Inside the left wall of a dresser, each drawer slide needs something solid to be screwed to. The two posts there stand 412 mm apart, and between them a 20 mm wide stile lies against each post, its face 21 mm outboard of the slide's back. Taking the front post's face and the slide's centre line as datum, the slide is 35 mm high and has screw holes 17, 145 and 305 mm back, for 3.5 x 19 mm screws through 1.2 mm steel. With a child on the open drawer's edge, one slide brings about 210 N down and a forward tipping moment of 44 N m about the post's face. 60,000 are needed a year.

The part fills a gap of 21 x 412 mm, so it is a planed pine strip cut to length, 40 mm high to back the whole 35 mm slide. If the full 44 N m acted at one section, the stress would be 44,000 / 5,600 = 8 MPa, which pine carries easily.

The end joints matter more, since the moment pushes the front end down and lifts the rear. I put two 8 mm dowels in each end, 11 mm above and below the centre line, and glue the back to the stiles. The dowel bores run 19 mm in, past the front slide screw at 17 mm, but that screw passes between them with wood to spare.

The 2.5 mm pilots are 18.5 mm deep. The screws reach 17.8 mm, so their tips stay inside the strip. It is hidden behind the drawer's front and left unpainted.

The part in CadQuery (millimetres):

```python
"""Batten. The origin is the middle of the length, on the face that takes the slide, at the slide's centre line.

The front post's face lies at y = -206. x runs outboard, so in the left wall z points down; the strip is the same either way up.
"""

import cadquery as cq

SIDES = (-1, 1)  # left and right, or front and rear
BOARD = 18
FACE = 228
POST_T = 22
INSIDE = FACE - POST_T
FRAME_X = 417
FRAME_IN = FRAME_X - BOARD / 2
DRAWER_Y = -FACE - 0.5  # rear face of the fronts
RAIL_HOLES = (37, 165, 325)
SLIDE_Y = -FACE + 2 - DRAWER_Y  # from the drawer's front: both rails start 2 behind the case's edge
BATTEN_X, BATTEN_H = 387, 40  # the face that takes the slide
BATTEN_DOWELS, RAIL_PILOT_DEEP = (-11, 11), 18.5  # the slide's front screw passes between the dowels
BATTEN_T = FRAME_IN - BATTEN_X
DOWEL_D = 8
DOWEL_L = 30
DOWEL_IN = 12
PILOT = 2.5

batten = cq.Workplane("XY").box(BATTEN_T, 2 * INSIDE, BATTEN_H, centered=(False, True, True))

for end in SIDES:
    dowel_bores = (
        cq.Workplane("XZ", origin=(0, end * INSIDE, 0))
        .pushPoints([(BATTEN_T / 2, z) for z in BATTEN_DOWELS])
        .circle(DOWEL_D / 2)
        .extrude(end * (DOWEL_L - DOWEL_IN + 1))
    )
    batten = batten.cut(dowel_bores)

pilots = (
    cq.Workplane("YZ")
    .pushPoints([(DRAWER_Y + SLIDE_Y + y, 0) for y in RAIL_HOLES])
    .circle(PILOT / 2)
    .extrude(RAIL_PILOT_DEEP)
)
batten = batten.cut(pilots)

result = batten
```
